To keep score in a tabletop foosball game, a player pushes this part along a bar with one finger until it frames the right mark. It must stay there while the game is shaken. The bar is 9.5 mm wide and 2.5 mm thick, and its top face lies 6 mm above a flat cover. Ten marks, each 1.2 mm wide and 6 mm long, stand at 9.3 mm pitch, the outermost 41.85 mm from the middle. Supports at the bar's ends, fitted after this part, limit it at 51 mm from the middle. A finger may also press down on it with 10 N. The game has two, so 100,000 a year are needed, for indoor use.

The part needs a light, lasting grip, so I mould the spring into it. It is one ABS piece: a frame, 16 x 13 mm, with a 9.5 mm long window that shows one mark. Its half length of 8 mm lets it reach the outermost marks before it meets a support.

A leg goes down each side of the bar with 0.2 mm of play. From each leg a tongue, 1.1 mm thick, reaches under the bar, and a pip near its tip is bent down 0.3 mm. That gives at most 1.9 N and 18 MPa per tongue, so sliding takes up to about 2.3 N. The mould reaches the tongues through the window.

The legs end 0.4 mm above the cover, so they land there when a downward push bends the bar that far.

CAD program (CadQuery, mm):

```python
"""Score slider. A window frame that lies on the bar at z = 0; from each leg a springy tongue reaches under the bar and presses on it."""

import cadquery as cq

DRAFT = 1
SCORE_WALL = 1.5
BAR_W, BAR_T, BAR_TOP = 9.5, 2.5, 6
SLIDER_L, SLIDER_W, WINDOW = 16, 13, 9.5
SLIDER_PLAY, SLIDER_PRESS, TONGUE_T, TONGUE_GAP = 0.2, 0.3, 1.1, 1

inner, under = BAR_W / 2 + SLIDER_PLAY, -BAR_T - SLIDER_PLAY
tongue_x, pip_y = (WINDOW + TONGUE_GAP) / 4, inner - TONGUE_GAP - 1

frame = (
    cq.Workplane("XY")
    .box(SLIDER_L, SLIDER_W, SCORE_WALL, centered=(True, True, False))
    .edges("|Z")
    .fillet(0.6)
    .cut(cq.Workplane("XY").rect(WINDOW, 2 * inner).extrude(SCORE_WALL))
)
legs = (
    cq.Workplane("XY")
    .rect(WINDOW, SLIDER_W)
    .extrude(0.4 - BAR_TOP, taper=DRAFT)
    .cut(cq.Workplane("XY").rect(2 * WINDOW, 2 * inner).extrude(-BAR_TOP))
)
tongues = (
    cq.Workplane("XY", origin=(0, 0, under))
    .pushPoints([(tongue_x, -TONGUE_GAP / 2), (-tongue_x, TONGUE_GAP / 2)])
    .rect((WINDOW - TONGUE_GAP) / 2 - 0.2, 2 * inner - TONGUE_GAP)
    .extrude(-TONGUE_T)
)
pips = (
    cq.Workplane("XY", origin=(0, 0, under))
    .pushPoints([(tongue_x, pip_y), (-tongue_x, -pip_y)])
    .circle(0.9)  # a pip on each tip
    .extrude(SLIDER_PLAY + SLIDER_PRESS, taper=45)
)

result = frame.union(legs).union(tongues).union(pips)
```
